A gear case on the side of a robot's wrist needs closing. Its milled face is a slot shape, 238 x 136 mm, round a 212 x 110 mm opening, with a 1 mm rubber gasket on it. From the centre, M5 threads 12 mm deep stand at (±51, ±61) and (±103.8, ±30.5). Gears and their screws turn up to 3.5 mm inside the face. Oil splashes within, and warm air raises the pressure by 0.2 bar. The wrist reaches between clamps and workpieces, so nothing may snag, and the cover may stand out 8 mm at most. Make it for 1,500 robots a year.

Flatness matters more than strength here: the cover must press a thin gasket evenly, although two screws on each long side are 102 mm apart. A 5 mm plate is 4.6 times as stiff as one of 3 mm. The 0.2 bar inside stresses it by only about 9 MPa across the 122 mm between the screw rows.

It is laser cut from 5052 aluminium, which is light at the end of a long arm, then tumbled and painted. The outline matches the case, so no edge overhangs. The inner face is plain and stays clear of the turning parts.

The eight screws are countersunk. Their heads end flush, which leaves nothing to catch on a clamp, and 5 mm holds the 2.9 mm deep countersinks. These are made in a drilling jig after cutting.

CAD program (FreeCAD, mm):

```python
"""Side cover."""

import math
import FreeCAD as App
import Part
from FreeCAD import Vector

CLEAR = {3: 3.4, 4: 4.5, 5: 5.5, 6: 6.6, 8: 9, 10: 11, 12: 13.5, 16: 17.5, 20: 22, 24: 26}


def polar(r, degrees):
    return r * math.cos(math.radians(degrees)), r * math.sin(math.radians(degrees))


SIDE_MODULE, SIDE_TEETH = 1.5, 34  # two gears and an idler between them, at 11 m/s when the tool flange turns at full speed
CROSS_X = 2 * SIDE_MODULE * SIDE_TEETH  # between the axes of the two outer gears, where the slot's round ends are centred
CASE_R = 68
SIDE_SCREWS = [(i * (CROSS_X / 2 + polar(61, a)[0]), polar(61, a)[1]) for i in (-1, 1) for a in (-90, -30, 30, 90)]
COVER_T = 5
SINK = 2.24  # head of an ISO 10642 screw, in diameters

x = CROSS_X / 2
outline = Part.Wire([
    Part.LineSegment(Vector(-x, -CASE_R, 0), Vector(x, -CASE_R, 0)).toShape(),
    Part.Arc(Vector(x, -CASE_R, 0), Vector(x + CASE_R, 0, 0), Vector(x, CASE_R, 0)).toShape(),
    Part.LineSegment(Vector(x, CASE_R, 0), Vector(-x, CASE_R, 0)).toShape(),
    Part.Arc(Vector(-x, CASE_R, 0), Vector(-x - CASE_R, 0, 0), Vector(-x, -CASE_R, 0)).toShape(),
])
cover = Part.Face(outline).extrude(Vector(0, 0, COVER_T))

head_r = 5 * SINK / 2
for x, y in SIDE_SCREWS:
    hole = Part.makeCylinder(CLEAR[5] / 2, COVER_T + 2, Vector(x, y, -1))
    # 90 degree countersink: as deep to its tip as its radius
    sink = Part.makeCone(0, head_r, head_r, Vector(x, y, COVER_T - head_r))
    cover = cover.cut(hole).cut(sink)

result = cover
Part.show(result)
```
